A 20 mm piston rod leaves a 63 mm air cylinder through this cover, which guides it, seals it and stops the piston. The cylinder works in coolant and chips at up to 1.0 MPa, with proof at 1.5 MPa. From the cover's outer shoulder, where a circlip bears at 65 mm diameter, the housing goes inward as a 65 mm seat 2 mm deep and then the 63 mm bore, whose mouth tapers from 64.2 mm to full size 3 mm in, to lead the O-ring. A 3 mm air hole begins 6 mm in, the shallow dimple round it 5.4 mm in, and the piston must stop 8 mm in. Outward, the circlip's eyes leave 52.8 mm across, and from 5 mm up a bracket stands 22 mm from the axis. The cover takes a 20 × 22 × 10 mm bush, a 20 × 25 × 3 mm rod seal with a wiper lip 1 mm above it, and an O-ring of 1.5 mm cord. Make 2,000 a year.

Chips decide the order along the rod: wiper and seal outermost, bush behind them in clean grease. The seal sits in a 25 mm groove, 3.5 mm wide, and the bush is pressed in from below against a 1 mm shoulder. Seal and bush don't fit in the depth below the shoulder face, so a 40 mm boss rises 9 mm, inside the circlip's eyes and 2 mm short of the bracket.

The part is turned from 6061-T6 and anodised. A 64.8 mm flange takes the pressure load, and the spigot ends 6 mm in, at the edge of the air hole. Its O-ring groove squeezes the cord by a fifth. A 29 mm hub stops the piston at 8 mm, while the bush ends 1.5 mm higher and is never struck. A slot across the hub, 3 mm wide and 0.6 mm deep, lets air spread over the resting piston.

CAD program (build123d, mm):

```python
"""Rod cover 63."""

from functools import cache
from math import asin, cos, degrees, radians, sin, sqrt
from types import SimpleNamespace
from build123d import *

BORES = (25, 32, 40, 50, 63)
SIZES = dict(
    # Place in the row
    x=(217.2, 174.8, 126.2, 68.6, 0),
    y=(12.5, 13, 11.5, 10, 0),
    # Body
    square=(40, 44, 52, 62, 75),
    over_rib=(42, 50, 58.5, 71.5, 84.5),
    height=(51, 55, 61, 68, 77),
    bevel=(2.5, 2, 2.5, 4, 3),
    rib_face=(10, 15, 16, 20, 20),
    switch_x=(6.5, 8.6, 10.4, 13.5, 13.4),  # middle of the floor of the slanted switch groove
    switch_y=(14.8, 18, 21.7, 26.4, 33.3),
    switch_angle=(15, 18, 20, 30, 27),
    # Mounting holes, alike at both ends
    pitch=(28, 34, 40, 48, 60),
    mount_m=(6, 6, 8, 8, 8),
    mount_depth=(17, 17, 22.5, 23.5, 23.5),
    through_d=(5.2, 5.2, 6.8, 6.8, 6.8),
    cbore_d=(8.6, 8.6, 10.5, 11, 11),
    cbore_depth=(7, 7, 7.5, 8.5, 8.5),
    # Ports, each from its own end face
    port_name=("M5", "Rp1/8", "Rp1/8", "Rp1/4", "Rp1/4"),
    port_low=(5.5, 9, 9, 11, 12),
    port_high=(8, 10, 10, 10, 10),
    feed_d=(1.2, 2, 2, 3, 3),  # drilling from the port's floor into the bore
    feed_low_shift=(1.45, 0, 0.5, 0, 0),  # off centre, to pass the cover's O-ring
    feed_high_shift=(1, 0, 0.5, 1, 2.5),
    # Covers
    boss_d=(17, 22, 28, 38, 40),
    boss_proud=(2, 3, 3, 4, 4),
    recess=(2.4, 3, 3.5, 4, 5),
    flange=(1, 1.5, 1.5, 1.5, 2),
    top_stop=(9, 11, 11, 12, 13),  # hub of the rod cover, below the body's top
    bush_length=(5, 8, 8, 10, 10),
    # Piston and rod
    stroke=(20, 20, 25, 30, 35),
    piston_length=(13, 13, 13, 13, 15),
    piston_m=(5, 6, 8, 10, 10),
    piston_screw_length=(20, 20, 25, 25, 25),
    rod_d=(10, 12, 16, 20, 20),
    slot=(6, 8, 8, 10, 10),
    tongue_above=(7, 7, 8, 10.5, 11.5),  # from the rod pin
    tongue_below=(9, 14, 12, 14, 15),
    # Lever
    arm_square=(12.5, 16, 16, 19, 22),
    arm_length=(50, 60, 65, 75, 85),
    reach=(45, 53, 58, 66, 76),  # rod pin to tip
    arm_chamfer=(0.5, 0.8, 0.8, 0.8, 0.8),
    slot_end=(10, 10.5, 11, 14.5, 15.5),  # from the rod pin
    lever=(14, 17, 20, 23, 29.5),  # rod pin to fulcrum
    nose=(27.5, 33, 34, 38, 40.5),  # fulcrum to clamping point
    open_angle=(82, 73, 71, 76, 68),  # above level, with the rod fully in; the stroke then reaches work 3 degrees below level
    stands_at=(76, 67, 71, 75, 65),
    pin_d=(5, 6, 6, 8, 8),
    link_length=(17, 24, 25, 31, 35),
    link_width=(12, 11, 11, 14, 16),
    link_thickness=(2.5, 2.5, 2.5, 3, 3),
    pin_end=(0.8, 0.8, 0.8, 2, 1.3),  # beyond the circlip's groove
    # Bracket
    bar_length=(39, 43.5, 51, 61, 74),
    bar_depth=(12, 12, 14, 14, 16),
    bar_height=(7, 5, 5, 8, 9.5),
    bar_bevel=(0, 0, 0, 0, 3),  # on the rear corners
    base_pin=(16, 14.5, 15.5, 18, 20),  # above the body
    lug_height=(21, 20, 22, 25, 27),
    lug_chamfer=(2.5, 1, 1, 1, 1),  # the smallest arm swings close past its lug, between the links
    screw_kind=("button", "small cap", "cap", "cap", "cap"),
    screw_length=(22, 20, 25, 30, 30),
    # Ratings
    swing=(82, 73, 71, 80, 72),  # the least that the arm turns in a full stroke
    clamping_kg=(15, 25, 44, 71, 136),
    grams=(270, 420, 550, 950, 1450),
)
OVERTRAVEL = 1  # within the stroke's tolerance of +1.4/0; the work stops the arm before the cover stops the piston
SEAT_STEP = 1  # the covers' seats are this much larger than the bore, a side
LEAD = 0.3
RELIEF_BALL, RELIEF_DEPTH = 8, 0.6  # dimple that keeps the upper feed hole's edge off the piston seal as it goes in
PLATE_SCATTER = 0.15
COVER_PLAY = 0.1
SEAT_PLAY = 0.2
TONGUE_PLAY = 0.2
SIDE_PLAY = 0.1
ROD_PLAY, CHROME = 0.04, 0.015  # the plated rod is ROD_PLAY under its nominal size; it is drawn as ground, without the chrome
BOSS_EDGE, BOSS_ROOT, LIP_GAP = 0.8, 0.5, 0.6
CORD_GROOVE = 2
CORD_DEPTH = 1.2
COVER_LAND = 1
COVER_NECKS = (0.5, 1)  # lower and upper: they set each O-ring past its mouth of the bore
SEAL_LIP, BUSH_WALL, BUSH_SHOULDER, SHOULDER_GAP = 1, 1, 1, 0.2
CUP_SECTION = 2.5
CUP_GROOVE = 3.5
HUB_WALL = 2
VENT_WIDTH, VENT_DEPTH = 3, 0.6  # across each hub, so that air reaches the whole face of a resting piston
PISTON_LAND = 1.2
PISTON_WEB = 1
ROD_RECESS = 4.5
SEAL_SECTION = 4
SEAL_GROOVE = 3.4
GROOVE_PLAY = 0.2
GASKET_LAND, GASKET_STRETCH = 1.2, 0.5  # the O-ring round the rod's end, which shuts the screw's hole off from the upper chamber
BAND_WALL = 1.5
BAND_WIDTH = 2
ROD_CHAMFER = 0.5
THREAD_PITCH = {5: 0.8, 6: 1, 8: 1.25, 10: 1.5}


def table(names, rows):
    return {key: SimpleNamespace(**dict(zip(names.split(), row))) for key, row in rows.items()}


PORTS = table("d pitch drill thread depth plug_d plug_flange plug_hollow plug_length", {
    "M5": (5, 0.8, 4.2, 5.5, 7, 6, 0.6, 2.6, 4),
    "Rp1/8": (9.728, 0.907, 8.6, 7.4, 9, 12, 0.8, 6.5, 6),
    "Rp1/4": (13.157, 1.337, 11.5, 9.7, 11.8, 15, 0.8, 8.5, 7)})


def rod_pin_height(s, angle):
    """Where the rod pin is when the arm stands at angle above level."""
    offset = s.base_y - s.lever * cos(radians(angle))
    return s.base_z + sqrt(s.link_length ** 2 - offset ** 2) - s.lever * sin(radians(angle))


def clamp_sizes(bore):
    """One column of SIZES, and what follows from it."""
    s = SimpleNamespace(bore=bore, **{name: row[BORES.index(bore)] for name, row in SIZES.items()})
    s.port, s.rib_y = PORTS[s.port_name], s.square / 2 - s.over_rib
    s.tail, s.tongue = s.arm_length - s.reach, s.slot - TONGUE_PLAY
    s.port_z = (s.port_low, s.height - s.port_high)
    s.feed_z = (s.port_z[0] + s.feed_low_shift, s.port_z[1] - s.feed_high_shift)
    s.relief_y = (RELIEF_BALL - bore) / 2 - RELIEF_DEPTH
    s.seat_d, s.seat_depth = bore + 2 * SEAT_STEP, s.recess + s.flange
    s.bottom_rim, s.top_rim = (s.flange + neck + CORD_GROOVE + COVER_LAND for neck in COVER_NECKS)
    s.cord_bore, s.gasket_bore = bore - 2.5, s.rod_d - GASKET_STRETCH
    s.boss_top, s.hub_length = s.recess + s.boss_proud, s.top_stop - s.recess
    s.cup_z = s.boss_top - SEAL_LIP - CUP_GROOVE
    s.bush_top = s.cup_z - BUSH_SHOULDER
    s.lip_d, s.shoulder_d, s.bush_d = (s.rod_d + 2 * gap for gap in (LIP_GAP, SHOULDER_GAP, BUSH_WALL))
    s.hub_d = s.rod_d + 2 * (CUP_SECTION + HUB_WALL)
    s.travel = s.stroke + OVERTRAVEL
    s.bottom_stop = s.height - s.top_stop - s.travel - s.piston_length
    s.seal_z = PISTON_LAND + BAND_WIDTH + GROOVE_PLAY + PISTON_WEB  # the guide band lies lowest, furthest from the bush
    s.magnet_z = s.seal_z + SEAL_GROOVE + PISTON_WEB
    s.magnet_width = round(s.piston_length - PISTON_WEB - s.magnet_z - GROOVE_PLAY, 1)
    s.piston_grooves = [(PISTON_LAND, BAND_WIDTH + GROOVE_PLAY, BAND_WALL),  # from, width, depth under the bore
                        (s.seal_z, SEAL_GROOVE, SEAL_SECTION), (s.magnet_z, s.magnet_width + GROOVE_PLAY, SEAL_SECTION)]
    s.gasket_z = s.piston_length - GASKET_LAND - CORD_GROOVE
    s.ground_d = round(s.rod_d - ROD_PLAY - 2 * CHROME, 3)
    s.rod_thread = s.piston_screw_length - s.piston_length + ROD_RECESS + 3
    s.rod_drilled = s.rod_thread + 3 * THREAD_PITCH[s.piston_m]
    s.base_y, s.base_z = s.pitch / 2, s.height + s.base_pin
    s.fulcrum_y = s.lever * cos(radians(s.stands_at))
    s.link_lean = degrees(asin((s.base_y - s.fulcrum_y) / s.link_length))
    s.fulcrum_z = s.base_z + s.link_length * cos(radians(s.link_lean))
    s.rod_pin_z = rod_pin_height(s, s.stands_at)
    s.lift_open, s.lift_level = (rod_pin_height(s, angle) - s.rod_pin_z for angle in (s.open_angle, 0))
    s.rod_eye = round(s.rod_pin_z + s.lift_open - s.bottom_stop - s.piston_length + ROD_RECESS, 1)
    s.rod_z = s.rod_pin_z - s.rod_eye
    s.piston_z = s.rod_z + ROD_RECESS - s.piston_length
    s.lifts = [round(s.bottom_stop - s.piston_z + run, 3) for run in (0, s.travel)]
    s.rod_length, s.neck_d = s.rod_eye + s.tongue_above, s.rod_d - 2 * ROD_CHAMFER
    s.rod_pin_grip = s.arm_square + 2 * SIDE_PLAY  # between the circlips
    s.link_pin_grip = s.rod_pin_grip + 2 * (s.link_thickness + PLATE_SCATTER)
    return s


CLAMPS = {bore: clamp_sizes(bore) for bore in BORES}
ON_BASE = (Align.CENTER, Align.CENTER, Align.MIN)
HANGING = (Align.CENTER, Align.CENTER, Align.MAX)


def half_section(points):
    """The outline (radius, z) of a round piece."""
    with BuildSketch(Plane.XZ) as section:
        with BuildLine():
            Polyline(*points, close=True)
        make_face()
    return section.sketch


def ring_section(inner_d, outer_d, z, width):
    return half_section([(inner_d / 2, z), (outer_d / 2, z), (outer_d / 2, z + width), (inner_d / 2, z + width)])


def rims(part, d, *heights):
    """The round edges of diameter d, at the heights given or at any."""
    return [e for e in part.edges().filter_by(GeomType.CIRCLE)
            if abs(2 * e.radius - d) < 0.001 and (not heights or any(abs(e.arc_center.Z - z) < 0.001 for z in heights))]


def cover_rim(s, rim):
    """Flange and spigot of both covers, from the outer face inward."""
    flange_r, spigot_r = (s.seat_d - SEAT_PLAY) / 2, (s.bore - COVER_PLAY) / 2
    return [(flange_r, 0), (flange_r, -s.flange), (spigot_r, -s.flange), (spigot_r, LEAD - rim), (spigot_r - LEAD, -rim)]


def cover_hub(s, rim, length):
    """The piston stops on it: the series has no cushioning."""
    return [(s.hub_d / 2, -rim), (s.hub_d / 2, LEAD - length), (s.hub_d / 2 - LEAD, -length)]


def plain_cover(s, boss, rim, hub):
    """What both covers share: the boss, the flange, the spigot with its O-ring groove, and the slotted hub."""
    with BuildPart() as cover:
        revolve(half_section([(0, boss), (s.boss_d / 2, boss), (s.boss_d / 2, 0), *cover_rim(s, rim), *cover_hub(s, rim, hub), (0, -hub)]), Axis.Z)
        revolve(ring_section(s.bore - 2 * CORD_DEPTH, s.bore, COVER_LAND - rim, CORD_GROOVE), Axis.Z, mode=Mode.SUBTRACT)
        with Locations((0, 0, -hub)):
            Box(VENT_WIDTH, s.bore, VENT_DEPTH, align=ON_BASE, mode=Mode.SUBTRACT)
    return cover.part


@cache
def make_rod_cover(bore):
    """The seal and its wiper lie outermost, so the bush runs clean, in the cylinder's grease."""
    s = CLAMPS[bore]
    blank = plain_cover(s, s.boss_top, s.top_rim, s.hub_length)
    with BuildPart() as cover:
        add(blank)
        fillet(rims(cover, s.boss_d, s.boss_top), BOSS_EDGE)
        fillet(rims(cover, s.boss_d, 0), BOSS_ROOT)
        with Locations((0, 0, s.boss_top)):
            CounterBoreHole(s.shoulder_d / 2, s.lip_d / 2, SEAL_LIP)
        # Rod seal groove and bush seat
        revolve(ring_section(s.rod_d, s.rod_d + 2 * CUP_SECTION, s.cup_z, CUP_GROOVE), Axis.Z, mode=Mode.SUBTRACT)
        with Locations((0, 0, s.bush_top)):
            Cylinder(s.bush_d / 2, s.height, align=HANGING, mode=Mode.SUBTRACT)
        chamfer(rims(cover, s.lip_d, s.boss_top), LEAD)
        with Locations((0, 0, -s.hub_length)):
            Cone(s.bush_d / 2 + LEAD, s.bush_d / 2 - LEAD, 2 * LEAD, align=ON_BASE, mode=Mode.SUBTRACT)
    return cover.part


result = make_rod_cover(63)
```
